Two removable covers, 400 a year, close the service openings in the broad sides of a machine table's pedestal and keep grinding dust off the lift drive. Each opening is 190 mm wide and 192 mm high in a sheet wall that is flat over 234 mm of width, and around it are four M3 threaded inserts at 208 x 210 mm, centred on the opening. Nothing loads a cover except the hands that take it off.

With no load to carry, a flat sheet is enough, and it needs no bending. Steel 1.5 mm thick stays flat between screws about 210 mm apart.

The outline is 226 x 228 mm. It overlaps the opening by 18 mm all round, which makes a long path for dust, and puts the screws midway across that overlap, 9 mm from the cover's edge. Across the width it stays 4 mm inside the flat part of the wall, so it never rides up on the pedestal's rounded corners.

Four 3.4 mm holes give the M3 screws some play. The corners are rounded to 3 mm and the outer edge is broken before powder coating, because people handle this part bare-handed.

CAD program (CadQuery, mm):

```python
"""Wide cover."""

import cadquery as cq


def grid(dx, dy, x=0, y=0):
    """The corners of a dx by dy rectangle about (x, y)."""
    return [(x + i * dx / 2, y + j * dy / 2) for i in (-1, 1) for j in (-1, 1)]


CLEAR = {2.5: 2.9, 3: 3.4, 4: 4.5, 5: 5.5, 6: 6.6, 8: 9, 10: 11, 12: 13.5}  # ISO 273 medium
SKIN = 1.5
SHROUD_SIZE = (244, 294)
COVER_H = 228
COVER_MARGIN = 34
COVER_LAP = 18


def cover_holes(side):
    return grid(side - 2 * COVER_MARGIN - COVER_LAP, COVER_H - COVER_LAP)


side = SHROUD_SIZE[1]

cover = (
    cq.Workplane("XY")
    .rect(side - 2 * COVER_MARGIN, COVER_H)
    .extrude(SKIN)
    .edges("|Z")
    .fillet(3)
    .faces(">Z")
    .workplane(origin=(0, 0, SKIN))
    .pushPoints(cover_holes(side))
    .hole(CLEAR[3])
)

result = cover
```
